A robot arm's base turns in a thin ball bearing, 70 x 90 x 10 mm, that lies on a 1.9 mm deck; this part must hold the outer race down and centred. Measured from the deck's top, the race reaches 10 mm up and spans diameters 83.5 to 90, and an 80 mm turntable rotates from 11.5 mm upward. The deck offers four 3.4 mm holes on a 95.5 mm circle, and a cable wrap lies beside the bearing, so the space outside it must stay free up to 8 mm except at those holes. The arm can tilt the joint with 4.4 N m when a servo stalls. Dry indoor use, 500 a year.

A flat ring would press the race down but not centre it, so I turn a stepped one from thick 6061 tube, with seat and shoulder in one chucking.

The seat is 90.03 mm in diameter and 1.8 mm deep. It ends 8.2 mm above the deck, over the cable wrap. The bore is 84 mm: the shoulder covers 3 mm of the race, and the turntable has 2 mm of air all round. Four 3.4 mm holes match the deck's and leave 1 mm of wall beside the seat. The outside is 104 mm, coned inward below the 1.9 mm flange.

M3 screws span the open gap to the deck, so the ring acts as the clamp's spring and the torque must stay low. At 200 N a screw, 800 × 43 mm / 2 = 17 N m holds the race flat, nearly four times the stall load.

The model, in FreeCAD:

```python
"""Clamp ring. Origin on the shoulder of its seat, which takes the outer ring of a 6814 bearing."""

from math import cos, radians, sin

import FreeCAD as App
import Part
from FreeCAD import Vector

SHEET = 1.9  # the flange, turned as thick as the deck
CLEAR = {2.5: 2.9, 3: 3.4, 4: 4.5}
FINE_LEAD_IN = 0.3
BEARING = (70, 90, 10)
CLAMP_D = 104
CLAMP_BORE = 84
CLAMP_PCD = 95.5
CLAMP_SEAT, CLAMP_SEAT_L = BEARING[1] + 0.03, 1.8


def polar(radius, angle):
    return radius * cos(radians(angle)), radius * sin(radians(angle))


def ring_of(pcd, count, start=0, centre=(0, 0)):
    return [(centre[0] + x, centre[1] + y) for x, y in (polar(pcd / 2, start + k * 360 / count) for k in range(count))]


CLAMP_SPOTS = ring_of(CLAMP_PCD, 4)

profile = [
    (CLAMP_BORE / 2, 0),
    (CLAMP_BORE / 2, SHEET),
    (CLAMP_D / 2, SHEET),
    (CLAMP_D / 2, 0),
    (CLAMP_D / 2 - CLAMP_SEAT_L, -CLAMP_SEAT_L),
    (CLAMP_SEAT / 2 + FINE_LEAD_IN, -CLAMP_SEAT_L),
    (CLAMP_SEAT / 2, -CLAMP_SEAT_L + FINE_LEAD_IN),
    (CLAMP_SEAT / 2, 0),
]
points = [Vector(r, 0, z) for r, z in profile]
ring = Part.Face(Part.makePolygon(points + points[:1])).revolve(Vector(0, 0, 0), Vector(0, 0, 1), 360)

holes = [
    Part.makeCylinder(CLEAR[3] / 2, CLAMP_SEAT_L + SHEET + 2, Vector(x, y, -CLAMP_SEAT_L - 1))
    for x, y in CLAMP_SPOTS
]
ring = ring.cut(holes)

result = ring
Part.show(result)
```
